A mower's control panel has a small text display behind an opening. Cover it so that it can be read and stays dry.

- Opening: 16 × 58 mm with 1 mm corners, in a panel roof 2.2 mm thick.
- The display's face lies 2.9 mm below the panel's top and must not be touched, even when a finger presses the middle with 20 N.
- The cover should lie flush. The panel can have a step round the opening to suit it, which must leave at least 1 mm of roof.
- This joint is part of the barrier against water jets.
- The panel sits outdoors under a clear lid. Yearly need: 30,000.

A flat pane is enough, so I cut it from clear polycarbonate sheet on a steel-rule die. Polycarbonate survives knocks that would crack acrylic or glass.

The pane is 21 × 63 mm. It overlaps the opening by 2.5 mm all round, and that unbroken border takes the glue that keeps water out. Corners of 2.25 mm let the glue line run round without a sharp turn.

Thickness follows from the finger. On a 16 mm span, 1 mm of sheet bends by about 0.185 × 20 × 16² / (2,300 × 1³) = 0.4 mm. The display lies 1.9 mm below the pane, so it stays clear. A step of 1 mm makes the pane flush and leaves 1.2 mm of panel under its edge.

The part in FreeCAD (millimetres):

```python
"""Display window."""

import FreeCAD as App
import Part
from FreeCAD import Vector

LCD_X = -57
PANE_RIM = 2.5
PANE_T = 1

width = 2 * (8 + PANE_RIM)
length = 2 * (29 + PANE_RIM)
radius = 1 + PANE_RIM / 2

pane = Part.makeBox(width, length, PANE_T, Vector(LCD_X - width / 2, -length / 2, 0))
corners = [e for e in pane.Edges if e.BoundBox.ZLength > PANE_T / 2]
pane = pane.makeFillet(radius, corners)

result = pane
Part.show(result)
```
